Each crank of a lifting drive is keyed on the end of a shaft, against a shoulder, and must be held there endways. Measure from the shaft's axis and the crank's outer face. The crank's bore is 30 mm; its keyway reaches 18.3 mm from the axis on one side, and the key must not work out. On the opposite side a round boss of 12 mm radius, centred 25 mm from the axis, stands 13 mm proud of the face. The shaft ends 0.5 mm below the face and has an M8 thread for a countersunk screw, tightened to 12 kN. A beam passes 13 mm in front of the face; leave at least 5 mm to it. The crank swings half a turn and back all day, which tends to loosen screws. Quantity: 600 a year.

Because the shaft stops short of the face, a disc under the screw presses on the crank alone and clamps it endways.

The disc is 38 mm across: its 19 mm radius just covers the keyway, so it shuts the key in as well. One side is cut flat 12.7 mm from the axis. The boss begins at 13 mm, so the flat lies 0.3 mm from it. As the boss is round, the disc could still turn 9° either way, which is 0.03 mm of thread and enough to lose much of so short a screw's pull. So the disc is turned anticlockwise against the boss before the screw is tightened, and can't then take the screw with it. The screw itself goes in with medium thread-locking adhesive.

It is 6 mm thick, which takes the M8 head's 4.5 mm sink flush and leaves 7 mm to the beam. Bridging a 30 mm bore under 12 kN bends it hard. Through the hole, from the flat to the keyway, its section modulus is only some 102 mm³; half the pull, 6 kN, on a lever of about 7.5 mm makes 45 N m, and so 440 MPa. S355 would yield, so it must be S690QL; I estimate a margin of 1.6 to yield, to be checked by tightening a sample. Laser cutting gives the outline, then it is drilled, countersunk and zinc plated.

The model, in build123d:

```python
"""Crank keeper. Its flat lies against the crank's boss, so it can't turn its screw loose; it also shuts the key in."""

from build123d import *

THROW = 25  # of the lift cranks
CLEAR = {3: 3.4, 4: 4.5, 5: 5.5, 6: 6.6, 8: 9, 10: 11, 12: 12.5, 14: 15}  # clearance holes
SUNK_HEAD = 2.24  # ISO 10642 head, in thread diameters
CRANK_BOSS = 12
KEEPER_D, KEEPER_T = 38, 6  # clamps a crank against its shaft's shoulder, 7 mm clear of the lid's beam

with BuildPart() as keeper:
    with BuildSketch():
        Circle(KEEPER_D / 2)
        with Locations((CRANK_BOSS - THROW + 0.3, 0)):
            Rectangle(KEEPER_D, KEEPER_D, align=(Align.MAX, Align.CENTER), mode=Mode.SUBTRACT)
    extrude(amount=KEEPER_T)
    with Locations((0, 0, KEEPER_T)):
        CounterSinkHole(CLEAR[8] / 2, SUNK_HEAD * 8 / 2, counter_sink_angle=90)

result = keeper.part
```
